A massage head hangs on a soft bellows, and this part joins the bellows to the robot's tool ring. Measuring z outward from the ring's face: the ring is 75 mm across, with a 61 mm recess and four M3 threads on a 68 mm circle from 30°, for M3 × 20 screws. The bellows has a lip 90 mm across and 2 thick, held by a clamp ring 96 mm across and 3 thick whose front lies at z 31.5, with six M2 screws on an 84 mm circle from 0°. The bellows is at least 60 mm wide inside; a plate in it, 56 mm across, rests with its back at z 50.25 and must be stopped after 3 mm of travel. A coil of cable, 47 mm across, lies in the middle. The head takes 80 N of pressure and 40 N of drag; 300 a year.

This is a stepped ring with one long nose, so I turn it from hollow 6061 bar and anodise it against oil and cleaning. The recesses round the nose are milled.

A 1.5 mm spigot centres it in the tool ring. The outside grows from 75 to 99.2 mm, which leaves a 1.45 mm rim round the clamp ring. The lip's ledge lies at z 26.75, so the 2 mm lip is squeezed by 0.25 mm once the clamp ring touches its own step. The clamp ring therefore can't be overtightened onto the soft lip.

The nose is 56 mm across and ends at z 47.25, 3 mm short of the plate. It stops a hard push before the bellows folds up, and clears the bellows by 2 mm all round. Its 50 mm bore holds the cable.

The four M3 heads sit in 6 mm counterbores under the lip, with 13.5 mm of metal beneath them and 6.5 mm of screw left for the threads.

CAD program (FreeCAD, mm):

```python
"""Head seat. Its ledge backs the bellows' lip and wall.

The tool ring's face lies at z = -120.5 and +z points back to the robot, so the brief's height z is -120.5 - z here. Angles run about this +z.
"""

import math

import FreeCAD as App
import Part
from FreeCAD import Vector

SLIP = 0.02  # off the radius of a spigot
LEAD = 0.5  # lead-in chamfer
BREAK = 0.3  # broken edge
PITCH = {2: 0.4, 2.5: 0.45, 3: 0.5, 4: 0.7, 5: 0.8, 6: 1, 8: 1.25, 12: 1.75}
CLEAR = {2: 2.4, 2.5: 2.9, 3: 3.4, 4: 4.5, 5: 5.5, 6: 6.6, 8: 9}
TOOL_R = 37.5
RING_Z = -120.5
RING_ROOM_R = 30.5
SEAT_BOLT_R, SEAT_BOLTS, SEAT_FLOOR_Z, SEAT_COUNTERBORE = 34, (30, 120, 210, 300), -134, 6
SEAT_NECK_Z, SEAT_SHOULDER_Z, SEAT_R, SEAT_Z = -131, -136, 49.6, -152
CLAMP_R = 48
CLAMP_H = 3
CLAMP_SCREW_R = 42
CLAMP_SCREWS = (0, 60, 120, 180, 240, 300)
BELLOWS_LIP = 2
BELLOWS_SQUEEZE = 0.25
NOSE_R, NOSE_BORE_R, HEAD_TRAVEL = 28, 25, 3  # the seat's nose stands in the bellows, and stops the plate in it, here called the head ring, after that travel
BELLOWS_RIM_R = 45
LIP_ROOM = 0.8
HEAD_BACK_Z = -176.5
HEAD_RING_H = 4


def around(r, angles, z=0):
    """Places on a bolt circle."""
    return [Vector(r * math.cos(math.radians(a)), r * math.sin(math.radians(a)), z) for a in angles]


def profile(*points):
    """Half the section of a round piece, through (radius, z). A third number breaks that corner: a chamfer, or, if it is negative, a radius."""
    corners = [Vector(p[0], 0, p[1]) for p in points]
    breaks = []  # where the outline enters, rounds and leaves each corner
    for i, p in enumerate(points):
        corner = corners[i]
        size = p[2] if len(p) == 3 else 0
        if not size:
            breaks.append((corner, None, corner))
            continue
        back = (corners[i - 1] - corner).normalize()
        ahead = (corners[(i + 1) % len(corners)] - corner).normalize()
        half = back.getAngle(ahead) / 2
        reach = size if size > 0 else -size / math.tan(half)
        middle = None
        if size < 0:
            middle = corner + (back + ahead).normalize() * (-size / math.sin(half) + size)
        breaks.append((corner + back * reach, middle, corner + ahead * reach))

    edges = []
    last = breaks[-1][2]
    for start, middle, end in breaks:
        edges.append(Part.LineSegment(last, start).toShape())
        if middle is not None:
            edges.append(Part.Arc(start, middle, end).toShape())
        elif start is not end:
            edges.append(Part.LineSegment(start, end).toShape())
        last = end
    return Part.Face(Part.Wire(edges))


def drill(shape, places, d, depth):
    """A hole up from each place."""
    return shape.cut(Part.makeCompound([Part.makeCylinder(d / 2, depth, p) for p in places]))


def tap(shape, places, d, depth):
    """A blind thread up from each place, drilled three pitches deeper."""
    shape = drill(shape, places, d, depth)
    return drill(shape, places, d - PITCH[d], depth + 3 * PITCH[d])


CLAMP_Z = SEAT_Z + CLAMP_H  # the clamp ring's back
LEDGE_Z = CLAMP_Z + BELLOWS_LIP - BELLOWS_SQUEEZE  # the seat's ledge under the bellows' lip
CLAMP_THREAD = 6
HEAD_RING_Z = HEAD_BACK_Z + BELLOWS_LIP - BELLOWS_SQUEEZE
NOSE_Z = HEAD_RING_Z + HEAD_RING_H + HEAD_TRAVEL
SEAT_RECESSES = (CLAMP_R + 0.15, CLAMP_Z), (BELLOWS_RIM_R + LIP_ROOM, LEDGE_Z)  # radius and floor, for the clamp ring and for the lip


def head_seat_section():
    spigot = RING_ROOM_R - SLIP
    (clamp_r, clamp_floor), (lip_r, lip_floor) = SEAT_RECESSES
    return profile((NOSE_BORE_R, RING_Z + 1.5, 1), (spigot, RING_Z + 1.5, BREAK), (spigot, RING_Z), (TOOL_R, RING_Z, BREAK), (TOOL_R, SEAT_NECK_Z + 3, -3), (SEAT_R, SEAT_SHOULDER_Z, -1), (SEAT_R, SEAT_Z, LEAD),
                   (clamp_r, SEAT_Z), (clamp_r, clamp_floor), (lip_r, clamp_floor), (lip_r, lip_floor),
                   (NOSE_R, lip_floor), (NOSE_R, NOSE_Z, LEAD), (NOSE_BORE_R, NOSE_Z, LEAD))


seat = head_seat_section().revolve(Vector(0, 0, 0), Vector(0, 0, 1), 360)

bolts = around(SEAT_BOLT_R, SEAT_BOLTS, LEDGE_Z)
seat = drill(seat, bolts, SEAT_COUNTERBORE, SEAT_FLOOR_Z - LEDGE_Z)
seat = drill(seat, bolts, CLEAR[3], RING_Z - LEDGE_Z)

seat = tap(seat, around(CLAMP_SCREW_R, CLAMP_SCREWS, LEDGE_Z), 2, CLAMP_THREAD)

result = seat
Part.show(result)
```
